Electronics in a mobile robot sit on a shelf above each moving suspension arm. One end of the shelf needs a support that reaches out over the arm from the frame.

- The frame rail is a 30 mm square steel tube; its inner face is the datum, and its top is free to carry the support.
- The shelf's foot rests 30 mm above the rail's top. Two M4 screws hold it from above, 55 and 159 mm out from the datum.
- The suspension arm swings up to 36 mm below the shelf's foot. Nothing may touch it.
- Load: half of a shelf that weighs about 1.5 kg with its units.
- The screws must come out and go back in for service, with no access from below.
- Two per robot, 1,000 a year.

About 7 N on a short cantilever is almost nothing, so the room and the fixings decide the shape, not strength.

A 30 × 30 × 2 mm square tube in S235 lies across the rail and is welded to it. Its height puts the top face exactly where the shelf's foot rests and leaves 6 mm above the swinging arm. Being the same size as the rail, it also needs no further stock.

It is sawn to 175 mm. That starts flush with the rail's inner face, for a weld over the rail's full width, and ends 16 mm past the outer screw.

The two M4 threads are cut straight into the upper wall, at 55 and 159 mm. Two millimetres hold nearly three turns, enough for this load, and no nut has to be reached from below. They are tapped after welding, to the shelf's pattern, so weld distortion does not shift them.

The model, in OpenSCAD:

```openscad
// Shelf beam. It carries the shelf's short leg on its +y face.

$fn = 96;
eps = 0.01;

SIDES = [-1, 1];
TUBE = 30;
TUBE_WALL = 2;
TUBE_R = 3;
RAIL_Y = 80;
SHELF_BEAM_LENGTH = 175;
SHELF_Y = 172;
SHELF_SCREW_Y = 52;
SHELF_BEAM_HOLES = [for (j = SIDES) SHELF_Y + j * SHELF_SCREW_Y - RAIL_Y + TUBE / 2];


module rounded_square(size, r) {
    offset(r = r)
        square(size - 2 * r, center = true);
}


module tube(length) {
    linear_extrude(height = length)
        difference() {
            rounded_square(TUBE, TUBE_R);
            rounded_square(TUBE - 2 * TUBE_WALL, TUBE_R - TUBE_WALL);
        }
}


difference() {
    tube(SHELF_BEAM_LENGTH);
    for (z = SHELF_BEAM_HOLES)
        translate([0, TUBE / 2 + eps, z])
            rotate([90, 0, 0])
                cylinder(r = 2, h = TUBE_WALL + 2 * eps);
}
```
